Two battery packs of a delivery drone, each 72 mm wide, 212 mm long, 90 mm high and 2.55 kg, lie side by side with their middles 40 mm either side of the centre line on 5 mm foam, and slide out level to the rear. The part that carries them rests on two cross frames with M4 threads at x = ±41, y = ±80 mm from its centre, 112 mm below the hub; it also holds a divider screwed at y = ±62 on the centre line, a front stop screwed at x = 0 and ±65, y = -110.75, and a rear gate with 5 mm pegs at x = ±65 and an M4 screw at x = 0, all at y = 112.5. Two bars, 20 mm wide and 5 mm high, with a 3 mm high ramp under each long edge and lips that hang 3 mm lower at their ends, cross the packs' tops at y = ±45 under straps that run round the whole bay, and must stay in place when the packs are out. Flight loads reach 2.5 g; 40 a year.

The packs press down with 5.1 x 9.81 x 2.5 = 125 N, spread over a floor on four screws, so thin sheet is enough. I laser-cut 1.6 mm 5052, which folds without cracking, and turn up two walls to make a channel 161 mm wide and 110 mm high. That leaves about 3 mm beside each pack.

The walls are 204 mm long. The floor runs on as a 150 mm wide tongue at both ends to carry stop and gate. Each wall has two slots, 24 x 11 mm, from 93.6 mm up. The packs' tops lie at 95.6, so a slack bar drops only 2 mm and the next pack can lift it again.

Three windows in each wall and two in the floor save weight. The edges are polished round where straps and packs rub, and the tray is anodised.

CAD program (FreeCAD, mm):

```python
"""Battery tray."""

import FreeCAD as App
import Part
from FreeCAD import Vector

CLEAR = {3: 3.4, 4: 4.5, 5: 5.5}  # ISO 273 medium
HANGER_Y = 80
BEAM_TOP = 423
TRAY_W, TRAY_H, TRAY_T, TRAY_R, TRAY_WALL_L, TRAY_L = 161, 110, 1.6, 1.6, 204, 228
PACK_STOP_L = 150
PACK_STOP_T = 6.5
PACK_STOP_BLOCKS = [(-65, 20), (0, 50), (65, 20)]
GATE_T = 10
GATE_PEG_HOLE = 5.3
GATE_LEDGE = 2.5
TRAY_SCREWS = [(x, y) for x in (-41, 41) for y in (-HANGER_Y, HANGER_Y)]
TRAY_WINDOWS, TRAY_WINDOW_H, TRAY_WINDOW_Z = [(-79, 30), (0, 52), (79, 30)], 80, 57
DIVIDER_SCREW_Y = 62
PACK = (72, 212, 90)
PACK_X = 40
FOAM_T, FOAM_SQUEEZE = 5, 1  # the straps draw the packs into their foam
PACK_Z = BEAM_TOP + TRAY_T + FOAM_T - FOAM_SQUEEZE
STRAP_Y = 45
STRAP_SLOT = (24, 11)
HOLD_SAG = 2
STRAP_SLOT_Z = PACK_Z + PACK[2] - HOLD_SAG - BEAM_TOP
SIDES = (1, -1)


def trough(width, length, bottom, top, radius):
    """A block along y with its two long bottom edges round."""
    block = Part.makeBox(width, length, top - bottom, Vector(-width / 2, -length / 2, bottom))
    return block.makeFillet(radius, [
        e for e in block.Edges
        if e.BoundBox.YLength > length / 2 and e.CenterOfMass.z < (bottom + top) / 2
    ])


def channel(width, height, length):
    """A U of the tray's sheet, standing on z = 0."""
    outside = trough(width, length, 0, height, TRAY_R + TRAY_T)
    inside = trough(width - 2 * TRAY_T, length, TRAY_T, height, TRAY_R)
    return outside.cut(inside)


def rounded_block(width, length, height, radius):
    """A block with round upright edges, centred on the origin and standing on z = 0."""
    block = Part.makeBox(width, length, height, Vector(-width / 2, -length / 2, 0))
    return block.makeFillet(radius, [e for e in block.Edges if e.BoundBox.ZLength > height / 2])


def wall_windows():
    """Windows and strap slots of the tray's walls, from its underside."""
    openings = [(y, TRAY_WINDOW_Z, width, TRAY_WINDOW_H, 6) for y, width in TRAY_WINDOWS]
    openings += [(side * STRAP_Y, STRAP_SLOT_Z + STRAP_SLOT[1] / 2, *STRAP_SLOT, 1) for side in SIDES]
    windows = []
    for y, z, width, height, radius in openings:
        window = rounded_block(width, height, 2 * TRAY_W, radius)
        # width along y, height along z, through both walls along x
        window = window.rotated(Vector(0, 0, 0), Vector(1, 1, 1), 120)
        windows.append(window.translated(Vector(-TRAY_W, y, z)))
    return windows


TRAY_FLOOR_WINDOW = (40, 110)
PACK_STOP_Y = (TRAY_L - PACK_STOP_T) / 2
PACK_STOP_SCREWS = [(x, -PACK_STOP_Y) for x, _ in PACK_STOP_BLOCKS]
GATE_Y = TRAY_L / 2 - PACK_STOP_T + GATE_T / 2
GATE_PEG_X = [x for x, _ in PACK_STOP_BLOCKS if x]


def make_battery_tray():
    tray = channel(TRAY_W, TRAY_H, TRAY_WALL_L)

    floor_l = TRAY_L / 2 + GATE_Y + GATE_T / 2 + GATE_LEDGE
    floor = rounded_block(PACK_STOP_L, floor_l, TRAY_T, 2)
    tray = tray.fuse(floor.translated(Vector(0, (floor_l - TRAY_L) / 2, 0))).removeSplitter()

    cuts = wall_windows()
    holes = [(x, y, CLEAR[4]) for x, y in TRAY_SCREWS + [(0, GATE_Y)]]
    holes += [(x, GATE_Y, GATE_PEG_HOLE) for x in GATE_PEG_X]
    holes += [(x, y, CLEAR[3]) for x, y in [(0, -DIVIDER_SCREW_Y), (0, DIVIDER_SCREW_Y)] + PACK_STOP_SCREWS]
    for x, y, diameter in holes:
        cuts.append(Part.makeCylinder(diameter / 2, TRAY_T, Vector(x, y, 0)))
    for side in SIDES:
        cuts.append(rounded_block(*TRAY_FLOOR_WINDOW, TRAY_T, 8).translated(Vector(side * PACK_X, 0, 0)))
    return tray.cut(cuts).removeSplitter()


result = make_battery_tray()
Part.show(result)
```
